One motor closes two gripper fingers, and they must stay closed when its current is cut. Your piece is the worm between them.

Datum: the plane through both finger pivots, z away from the motor. The pivots lie 30.6 mm either side of the worm's axis. Each carries a bronze toothed sector, 8 thick: module 1.25, 37 teeth to the full circle, 20° pressure angle. One turn moves them by one tooth. Two angular contact bearings, 6 × 19 × 6, stand with their inner faces at z ±14; the housing's roof is at 20.1. The motor's hub has a 6.08 mm bore with a flat 2.54 from its axis, from z −34 to −23. It gives 1.5 N m, 1.8 at peak, and 480 rpm unloaded. Both sectors together push along the axis with up to 1.3 kN. Greased and enclosed. 4,000 a year.

The sectors' pitch radius is 1.25 × 37 / 2 = 23.125, so 7.475 is left for the worm. A single thread with a lead of 3.927 then climbs at 4.8°. Greased steel on bronze has a friction angle of about 5.5°, so it holds without current, but narrowly; that has to be tested under vibration.

I use 42CrMo4, hardened to 54 HRC so that the bronze wears first, with polished flanks. It is turned and the thread is chased in the same setting, which keeps it true to the journals; those are ground after hardening.

The thread is 16 long and 17.45 across. On both sides a 9 mm neck, thinner than the 11.8 root, lets the tool run out and gives the bearings a shoulder to take the 1.3 kN. The seats are 6.01, a light press.

The tail is 5.98 with a flat 0.5 deep, to slide into the hub. The flat leaves room for a 5.49 circle in the section; on that, 1.8 N m makes a shear of about 55 MPa, which is little for this steel. The top ends 0.6 short of the roof.

The part in build123d (millimetres):

```python
"""Gripper worm. The plane through the finger pivots, the brief's datum, lies at z = 75 here."""

import math
from functools import cache
from build123d import *

LEAD_IN = 0.5
BEARING_PRESS = 0.01


def slope(degrees):
    return math.tan(math.radians(degrees))


BODY_TOP = 52
MOTOR_HUB_LENGTH = 12
KNUCKLE_PIVOT, INNER_PIVOT = (30.6, 75), (12.7, 87)
KNUCKLE, COUPLER = 33, 44  # lengths of the finger's levers; here they only set where the thread starts
LINK = math.hypot(KNUCKLE, COUPLER)
PAD_FACE = 8
MODULE = 1.25
TEETH = 37
PRESSURE_ANGLE = 20
WHEEL_RADIUS = MODULE * TEETH / 2
WORM_RADIUS, WORM_LEAD = KNUCKLE_PIVOT[0] - WHEEL_RADIUS, 2 * math.pi * WHEEL_RADIUS / TEETH
SECTORS = {"near": 160, "far": 160 + 180 / TEETH}
WORM_LENGTH = 16
WORM_NECK = 9
WORM_FLAT = 0.5
WORM_BEARING = (6, 19, 6)
WORM_SPAN = 28
WORM_SEATS = (KNUCKLE_PIVOT[1] - WORM_SPAN / 2 - WORM_BEARING[2], KNUCKLE_PIVOT[1] + WORM_SPAN / 2)
WORM_FOOT, WORM_ROOF = BODY_TOP - MOTOR_HUB_LENGTH + 2, WORM_SEATS[1] + WORM_BEARING[2] + 0.1
PAD_SQUEEZE = 0.3
CROWN = 27


def finger_tilt(gap):
    return math.degrees(math.asin((gap / 2 + PAD_FACE - INNER_PIVOT[0]) / LINK))


TILT = finger_tilt(CROWN - 2 * PAD_SQUEEZE)
KNUCKLE_ANGLE = 90 - TILT - math.degrees(math.atan2(COUPLER, KNUCKLE))


def broken(profile):
    """A turned profile of (diameter, z) corners; a third number is the chamfer of that corner."""
    points = []
    for before, corner, after in zip(profile[-1:] + profile[:-1], profile, profile[1:] + profile[:1]):
        for other in (before, after) if len(corner) > 2 else ():
            share = corner[2] / math.hypot((other[0] - corner[0]) / 2, other[1] - corner[1])
            points.append((corner[0] + (other[0] - corner[0]) * share, corner[1] + (other[1] - corner[1]) * share))
        if len(corner) == 2:
            points.append(corner)
    return points


def revolved(profile, mode=Mode.ADD, at=Location()):
    """Revolves a profile about the z axis of a frame."""
    with BuildSketch(Plane(at * Location(Plane.XZ))) as section:
        Polygon(*[(d / 2, z) for d, z in broken(profile)], align=None)
    revolve(section.sketch, at.z_axis, mode=mode)


def worm_profile(to_grind=0.0):
    tail, seat, crest = WORM_BEARING[0] - 0.02 + to_grind, WORM_BEARING[0] + BEARING_PRESS + to_grind, 2 * (WORM_RADIUS + MODULE)
    low, high, top = WORM_SEATS[0] + WORM_BEARING[2], WORM_SEATS[1], WORM_ROOF - 0.6
    start, end = (KNUCKLE_PIVOT[1] + side * WORM_LENGTH / 2 for side in (-1, 1))
    return [(0, WORM_FOOT), (tail, WORM_FOOT, LEAD_IN), (tail, WORM_SEATS[0] - 1), (seat, WORM_SEATS[0]), (seat, low), (WORM_NECK, low), (WORM_NECK, start), (crest, start, 2),
            (crest, end, 2), (WORM_NECK, end), (WORM_NECK, high), (seat, high), (seat, top, LEAD_IN), (0, top)]


WORM_ROOT = WORM_RADIUS - 1.25 * MODULE
WORM_GROOVE = KNUCKLE_PIVOT[1] - WHEEL_RADIUS * math.radians(KNUCKLE_ANGLE + SECTORS["near"] + 180 / TEETH - 180)  # middle of a groove on +x, where a tooth of that side's sector stands with the fingers as drawn


def groove_width(radius):
    return WORM_LEAD / 2 + 2 * (radius - WORM_RADIUS) * slope(PRESSURE_ANGLE)


@cache
def make_gripper_worm():
    mouth = WORM_RADIUS + MODULE + 0.2
    with BuildPart() as turn:
        with BuildLine():
            Helix(WORM_LEAD, WORM_LEAD, WORM_RADIUS)
        with BuildSketch(Plane.XZ):
            Polygon(*[(radius, side * groove_width(radius) / 2) for radius, side in ((WORM_ROOT, -1), (mouth, -1), (mouth, 1), (WORM_ROOT, 1))], align=None)
        sweep(is_frenet=True)
    with BuildPart() as worm:
        revolved(worm_profile(), at=Rot(0, 0, 90))
        for k in range(-2, 4):
            add(Pos(0, 0, WORM_GROOVE + k * WORM_LEAD) * turn.part, mode=Mode.SUBTRACT)
        with Locations((WORM_BEARING[0] / 2 - WORM_FLAT, 0, BODY_TOP + 1)):
            Box(WORM_NECK, WORM_NECK, MOTOR_HUB_LENGTH, align=(Align.MIN, Align.CENTER, Align.MAX), mode=Mode.SUBTRACT)
    return worm.part


result = make_gripper_worm()
```
